Lower half of the gear case for one axle of a toy car. Datum: axle line, car's middle; x along it, y toward the motors, z up from the split, mm. Symmetrical.

- Motors: cans 20 × 15 flat × 25, axis y 29.9, front faces x ±28.4, nose 6 × 1.6, tail 10 × 2.
- Gears: 15.8 across, between x 30.5 and 44.5, on y 0, 10.05 and 20.1. The last two turn on fixed pins 2 × 15.8.
- Axles: 3 mm, x 26.5 outward; a 5 mm flange pulls outward at x 44.25.
- Lid: sockets 3.75 wide, 1 deep, with 2.3 × 8 screws, at (±23.5,14.5) and (±38,44.8).
- Tray: posts at (±18,44.8), z −1.5; saddles for 6.4 collars at x ±27 and ±48; floor z −12.7, walls x ±47.
- Cover: screwed to the tray; its walls close over the outer collars at x ±48.

A knock pushes the axle up with 110 N at the outer bearing, down with 60 N at the inner. 200,000 yearly.

Gears of this size mesh well only if their centre distances hold, so all seats for motors, pins and axles lie in one piece and are formed by one mould core. Everything is laid in from above. ABS, injection moulded, is stiff and accurate enough, and greased plain bores of 3.16 mm suit a toy's axle.

Walls are 1.2 mm, and 2 mm at the ends of the two gear pods, where the axle's flange pulls. The pods reach z −9.6, clear of the tray's floor. Short ribs inside them give each pin a seat 1.7 mm long at both ends.

The axle runs in half collars of 6.4 mm outside diameter that reach x 25 and 48.6. They rest in the tray's saddles, which back the inner ones against the knock. At the outer ones the knock pushes up, and there the cover holds the lid's half down. Four screw bosses end in 3.6 mm spigots that enter the lid's sockets and line up the half bores. Two flat feet take the tray's screws.

CAD program (CadQuery, mm):

```python
"""Gear case."""

import math
import cadquery as cq

WALL = 1.5
THIN_WALL = 1.2  # the case's walls, except at the pods' ends
DRAFT = 1.0
RIB_DRAFT = 0.6
CORNER_R = 0.6
PILOT_D = 1.9
CLEAR_D = 2.6
BOSS_D = 5.0
MODULE = 0.5
PINION_TEETH, SMALL_TEETH, LARGE_TEETH = 9, 10, 30
CENTRE_PLAY = 0.05
SECOND_Y = MODULE * (SMALL_TEETH + LARGE_TEETH) / 2 + CENTRE_PLAY
FIRST_Y = 2 * SECOND_Y
MOTOR_Y = FIRST_Y + MODULE * (PINION_TEETH + LARGE_TEETH) / 2 + CENTRE_PLAY
POD_IN, POD_OUT, POD_WALL, POD_R = 30.5, 44.5, 2.0, 8.4  # the room for the gears
END_PLAY = 0.25
PIN_D = 2.0
PIN_L = 15.8
PIN_RIB, PIN_PLAY = 0.7, 0.2  # ribs in the pod make each pin's seats 1.7 deep
AXLE_X = 26.5
AXLE_BORE = 3.16
COLLAR_R = 3.2
COLLAR_IN = 25.0
COLLAR_X = 48.6
MOTOR_D = 20.0
MOTOR_FLATS = 15.0
MOTOR_L = 25.0
MOTOR_X = 28.4
MOTOR_NOSE_D = 6.0
MOTOR_TAIL_D = 10.0
TERMINAL_X = 5.5
CASE_SCREWS = [(s * x, y) for x, y in ((23.5, 14.5), (38.0, 44.8)) for s in (-1, 1)]
CASE_FEET = [(-18.0, 44.8), (18.0, 44.8)]


def lean(height, draft=DRAFT):
    return abs(height) * math.tan(math.radians(draft))


def pad(x0, x1, y0, y1, height, draft):
    """A block on the split, narrowing upward by the draft."""
    return (
        cq.Workplane("XY")
        .center((x0 + x1) / 2, (y0 + y1) / 2)
        .rect(abs(x1 - x0), abs(y1 - y0))
        .extrude(height, taper=draft)
    )


def flared(length, width, height, draft):
    """A block of length by width at its foot, widening upward by the draft."""
    grown = 2 * lean(height, draft)
    return (
        cq.Workplane("XY")
        .rect(length + grown, width + grown)
        .extrude(height, taper=draft)
        .mirror("XY")
        .translate((0, 0, height))
    )


def boss(points, d, height, draft):
    """Round bosses on the split, narrowing upward by the draft."""
    return cq.Workplane("XY").pushPoints(points).circle(d / 2).extrude(height, taper=draft)


def rod(y, d, x0, x1):
    """A cylinder along x, centred on the split."""
    return cq.Workplane("YZ", origin=(x0, y, 0)).circle(d / 2).extrude(x1 - x0)


def motor_section(more, at):
    """The can's section across x, grown by more."""
    r, flat = MOTOR_D / 2 + more, MOTOR_FLATS / 2 + more
    y = math.sqrt(r * r - flat * flat)
    return (
        cq.Workplane("YZ", origin=(at, MOTOR_Y, 0))
        .moveTo(-y, -flat)
        .lineTo(y, -flat)
        .threePointArc((r, 0), (y, flat))
        .lineTo(-y, flat)
        .threePointArc((-r, 0), (-y, -flat))
        .close()
    )


def cradle(x0, x1):
    """Room for a can, with all edges rounded but those on the split."""
    return (
        motor_section(0.1, -40)
        .extrude(80)
        .intersect(pad(x0, x1, 0, 60, 9, RIB_DRAFT))
        .edges("not <Z")
        .fillet(CORNER_R)
    )


def pod(wall):
    """One gear pod above the split: its outside with wall, its room without."""
    r, x0, x1 = POD_R + wall, POD_IN - (POD_WALL if wall else 0), POD_OUT + (POD_WALL if wall else 0)
    end = MOTOR_Y + MOTOR_D / 2 + 0.4 + wall - r
    return (
        cq.Workplane("YZ")
        .center(end / 2, 0)
        .slot2D(end + 2 * r, 2 * r)
        .extrude(60)
        .intersect(pad(x0, x1, -20, 50, r + 1, RIB_DRAFT))
        .edges("not <Z")
        .fillet(CORNER_R + wall)
    )


def case_room():
    """Cradles for two motors, the gear pods, and the seats of pins and axles."""
    room = pod(0)
    rib = flared(2 * PIN_RIB, 3.6, POD_R + 1, RIB_DRAFT)
    for x in (POD_IN, POD_OUT):
        for y in (FIRST_Y, SECOND_Y):
            room = room.cut(rib.translate((x, y, 0)))
    middle = (POD_IN + POD_OUT) / 2
    for y in (FIRST_Y, SECOND_Y):
        room = room.union(rod(y, PIN_D + 0.04, middle - (PIN_L + PIN_PLAY) / 2, middle + (PIN_L + PIN_PLAY) / 2))
    return (
        room.union(cradle(MOTOR_X - MOTOR_L - 0.1, MOTOR_X + 0.1))
        .union(rod(MOTOR_Y, MOTOR_NOSE_D + 0.15, MOTOR_X - 1, POD_IN + 1))
        .union(rod(0, AXLE_BORE, AXLE_X - END_PLAY, COLLAR_X))
        .mirror("YZ", union=True)
        .union(rod(MOTOR_Y, MOTOR_TAIL_D + 0.2, -5, 5))
        .union(cradle(-2.1, 2.1))
    )


def motor_windows():
    """They air the cans; in the lid they also let the terminals and the plug of a motor's lead through."""
    x0, x1 = TERMINAL_X - 1.8, MOTOR_X - 4
    return (
        flared(x1 - x0, 10, 3, 3)
        .translate(((x0 + x1) / 2, MOTOR_Y, MOTOR_FLATS / 2))
        .mirror("YZ", union=True)
    )


def case_half():
    """What the two halves of a gear case share; it lies above the split."""
    ends = pod(THIN_WALL).union(rod(0, 2 * COLLAR_R, COLLAR_IN, COLLAR_X))
    half = (
        motor_section(0.1 + THIN_WALL, -POD_IN)
        .extrude(2 * POD_IN)
        .union(ends)
        .union(ends.mirror("YZ"))
        .intersect(cq.Workplane("XY").box(120, 120, 20, centered=(True, True, False)))
        .union(boss(CASE_SCREWS, BOSS_D + 0.6, WALL + 0.5, DRAFT))
    )
    for x, y in CASE_SCREWS:
        across = (x - 2, x + 2) if abs(x) > POD_IN else (x - math.copysign(2, x), math.copysign(POD_IN - 1, x))  # the web, to the pod and the cradle
        half = half.union(pad(*across, y, MOTOR_Y + math.copysign(10.5, y - MOTOR_Y), WALL, DRAFT))
    return half.cut(case_room()).cut(motor_windows())


# The case is built upside down, on the split, and turned over at the end.
case = (
    case_half()
    .union(boss(CASE_SCREWS, BOSS_D - 0.2, 8, DRAFT))
    .union(boss(CASE_SCREWS, 3.6, 0.8, 5).mirror("XY"))
    .union(boss(CASE_FEET, 6.4, WALL, DRAFT))
)
for x, y in CASE_FEET:
    case = case.union(pad(x - 2.6, x + 2.6, MOTOR_Y + 10.4, y, WALL, DRAFT))
case = case.cut(boss(CASE_SCREWS, PILOT_D, 7.6, RIB_DRAFT).translate((0, 0, -0.8)))
case = case.cut(boss(CASE_FEET, CLEAR_D, WALL, 0))

result = case.mirror("XY")
```
